This plate carries the three shoes of a scooter clutch inside a 107 mm bell. Heights start at the pivot pins' seats on its underside; angles start at one pivot.

- Centre tube: shoulder at +2.5, M28 thread with two flats 25 mm apart. A nut clamps the plate on top.
- Pivot pins: 7 mm necks and 12 mm flanges, radius 41.5, at 0, 120 and 240 degrees; 2.5 kN sideways on each.
- Damper pins: 4 mm necks with 90 degree heads sunk in the top, radius 40, 95 degrees on from each pivot.
- Holding tool: three pegs that need 8 mm holes, radius 40.5, midway between pivots.
- Spring seat below, to be centred: its 45 degree edge runs from radius 26 at +2.5 to 27.5 at +1. It pushes up with 325 N.
- Shoes: their tops are at -0.5.

Torque is 13 N m, speed 9,000 rpm, volume 100,000 a year.

Pins at one level and a tube shoulder 2.5 mm higher suggest a pressing with a raised middle. I use 3 mm S355, formed and pierced, with the countersinks drilled afterwards. At a pivot hole, 2.5 kN over 7 x 3 mm is 119 MPa, well within this steel.

The slope runs from radius 28.5 to 34. With its bends, the flat rim begins at about 35.3, just inside the pins' flanges, which reach in to 35.5. The plate is 99 mm across: that leaves 4.5 mm of metal outside the pivot holes and 4 mm of air to the bell.

Six lugs are pressed down from the edge of the raised middle. Their 45 degree inner faces centre the spring seat with 0.3 mm of play, so it needs no fixing of its own.

The bore is 28.1 mm with flats 25.25 mm apart, so it drops over the thread and the tube's flats drive it.

The model, in FreeCAD:

```python
"""Drive plate; z = 0 is the top of the flat rim, 3 mm above the pivot pins' seats."""

import math

import FreeCAD as App
import Part
from FreeCAD import Vector

PLATE_D = 99
PLATE_T = 3
RISE = 2.5
RISE_TOP_R = 28.5
RISE_FOOT_R = 34
PLATE_BEND = 6
LUGS, LUG_W, LUG_R, LUG_FOOT_R, LUG_ANGLE = 6, 6, 27.5, 30, 30
SHOES, PIVOT_R, DAMPER_R, DAMPER_ANGLE = 3, 41.5, 40, 95
TOOL_HOLE_D, TOOL_HOLE_R, TOOL_HOLE_ANGLE = 8, 40.5, 60
PLATE_PLAY, FLATS_PLAY = 0.1, 0.25
THREAD_D = 28
FLATS = 25
SLIDE_D = 34
STUD_SINK_D = 7
TENON_D = 7
STUD_TENON_D = 4

ORIGIN = Vector(0, 0, 0)
Z_AXIS = Vector(0, 0, 1)


def pressed():
    """The round pressing, with its middle raised."""
    slope = math.atan2(RISE, RISE_FOOT_R - RISE_TOP_R)
    setback = PLATE_BEND * math.tan(slope / 2)

    def top_bend(radius):
        return [
            Vector(
                RISE_TOP_R - setback + radius * math.sin(angle),
                0,
                RISE - PLATE_BEND + radius * math.cos(angle),
            )
            for angle in (0, slope / 2, slope)
        ]

    def foot_bend(radius):
        return [
            Vector(
                RISE_FOOT_R + setback - radius * math.sin(angle),
                0,
                PLATE_BEND - radius * math.cos(angle),
            )
            for angle in (slope, slope / 2, 0)
        ]

    inner, outer = PLATE_BEND - PLATE_T, PLATE_BEND + PLATE_T
    top, foot = top_bend(PLATE_BEND), foot_bend(PLATE_BEND)
    under_top, under_foot = top_bend(inner), foot_bend(outer)
    middle, under_middle = Vector(0, 0, RISE), Vector(0, 0, RISE - PLATE_T)
    rim, under_rim = Vector(PLATE_D / 2, 0, 0), Vector(PLATE_D / 2, 0, -PLATE_T)
    profile = [
        Part.LineSegment(middle, top[0]),
        Part.Arc(*top),
        Part.LineSegment(top[2], foot[0]),
        Part.Arc(*foot),
        Part.LineSegment(foot[2], rim),
        Part.LineSegment(rim, under_rim),
        Part.LineSegment(under_rim, under_foot[2]),
        Part.Arc(*reversed(under_foot)),
        Part.LineSegment(under_foot[0], under_top[2]),
        Part.Arc(*reversed(under_top)),
        Part.LineSegment(under_top[0], under_middle),
        Part.LineSegment(under_middle, middle),
    ]
    face = Part.Face(Part.Wire([curve.toShape() for curve in profile]))
    # the seam goes where a lug will be
    return face.revolve(ORIGIN, Z_AXIS, 360).rotated(ORIGIN, Z_AXIS, LUG_ANGLE)


def lug(drop, side, back):
    """The room that one pressed lug takes, from its floor up through the raised middle."""

    def section(start, width, z):
        x1, x2, y = start - back, PIVOT_R - back, width / 2
        return Part.makePolygon(
            [
                Vector(x1, -y, z),
                Vector(x2, -y, z),
                Vector(x2, y, z),
                Vector(x1, y, z),
                Vector(x1, -y, z),
            ]
        )

    floor = section(LUG_FOOT_R, LUG_W + 2 * side, -drop)
    top = section(LUG_R, LUG_W + RISE + 2 * side, RISE - drop)
    return Part.makeLoft([floor, top], True)


def drive_plate_form():
    plate = pressed()
    outside = lug(PLATE_T, 0.6 * PLATE_T, 0.4 * PLATE_T)
    inside = lug(0, 0, 0)
    angles = [LUG_ANGLE + i * 360 / LUGS for i in range(LUGS)]
    for angle in angles:  # lugs that centre the spring collar
        plate = plate.fuse(outside.rotated(ORIGIN, Z_AXIS, angle))
    for angle in angles:
        plate = plate.cut(inside.rotated(ORIGIN, Z_AXIS, angle))
    return plate.removeSplitter()


def drive_bore():
    height = PLATE_T + RISE
    width = FLATS + FLATS_PLAY
    flats = Part.makeBox(
        width, SLIDE_D, 2 * height, Vector(-width / 2, -SLIDE_D / 2, -height)
    )
    bore = Part.makeCylinder(
        (THREAD_D + PLATE_PLAY) / 2, 2 * height, Vector(0, 0, -height)
    )
    return bore.common(flats).rotated(ORIGIN, Z_AXIS, LUG_ANGLE)


def around(radius, start):
    """One point on the rim's top for each shoe."""
    angles = [math.radians(start + i * 360 / SHOES) for i in range(SHOES)]
    return [Vector(radius * math.cos(a), radius * math.sin(a), 0) for a in angles]


def hole(diameter, point):
    return Part.makeCylinder(
        diameter / 2, 3 * PLATE_T, point - Vector(0, 0, 2 * PLATE_T)
    )


result = drive_plate_form().cut(drive_bore())
for point in around(PIVOT_R, 0):
    result = result.cut(hole(TENON_D, point))
for point in around(TOOL_HOLE_R, TOOL_HOLE_ANGLE):  # for the holding tool
    result = result.cut(hole(TOOL_HOLE_D, point))
for point in around(DAMPER_R, DAMPER_ANGLE):
    sink = Part.makeCone(
        0, STUD_SINK_D / 2, STUD_SINK_D / 2, point - Vector(0, 0, STUD_SINK_D / 2)
    )
    result = result.cut(hole(STUD_TENON_D, point)).cut(sink)
result = result.removeSplitter()

Part.show(result)
```
